- When a helicopter rotor is at rest or turns slowly, its hub rocks until it meets a stop. This part softens that contact.
- It sits on a fixed round post, 8.5 mm in diameter. The hub's cheek, 7 mm thick, moves past it with a curved slot 13.9 mm wide.
- The slot's round ends are centred 5.18 mm each side of the middle. Contact must come at 5.38 mm of travel, which is 7° of rocking.
- Free length on the post: 8.45 mm. The cheek covers it from 1.05 to 8.05 mm.
- Load: a gust of 10 N at a blade tip, 1.78 m out, acts on two stops 44 mm from the pivot. That is about 200 N each.
- Sun, rain, frost and ozone.
- 60 a year.

Metal on metal would hammer the slot at every start, so the contact is a rubber ring, 13.5 mm outside and 8.5 mm inside.

The outside diameter follows from the travel. The slot alone would allow 5.18 mm; 0.2 mm of play on each side brings contact at 5.38 mm, or 7°. The same play keeps the ring from rubbing while the hub rocks in flight.

A length of 6 mm, glued on from 1.5 to 7.5 mm along the post, keeps the whole ring inside the 7 mm cheek, so no edge is pinched outside the slot. Pushed against either end of the post, it would stick out. At 200 N the pressure is 200 / (8.5 × 6) = 4 MPa. That calls for a hard grade, 90 Shore A; a soft one would squash and let the blades sink lower.

EPDM stands sun, ozone and frost, and no fuel reaches this place. The ring is cut from 6 mm sheet, which needs no mould, and glued to its post.

The model, in CadQuery:

```python
"""Teeter buffer. Its end at z = 0 lies 1.5 mm along the post."""

import cadquery as cq

TEETER_BUFFER = (8.5, 13.5, 6)


def washer(bore, outside, thickness):
    return cq.Workplane("XY").circle(outside / 2).circle(bore / 2).extrude(thickness)


result = washer(*TEETER_BUFFER)
```
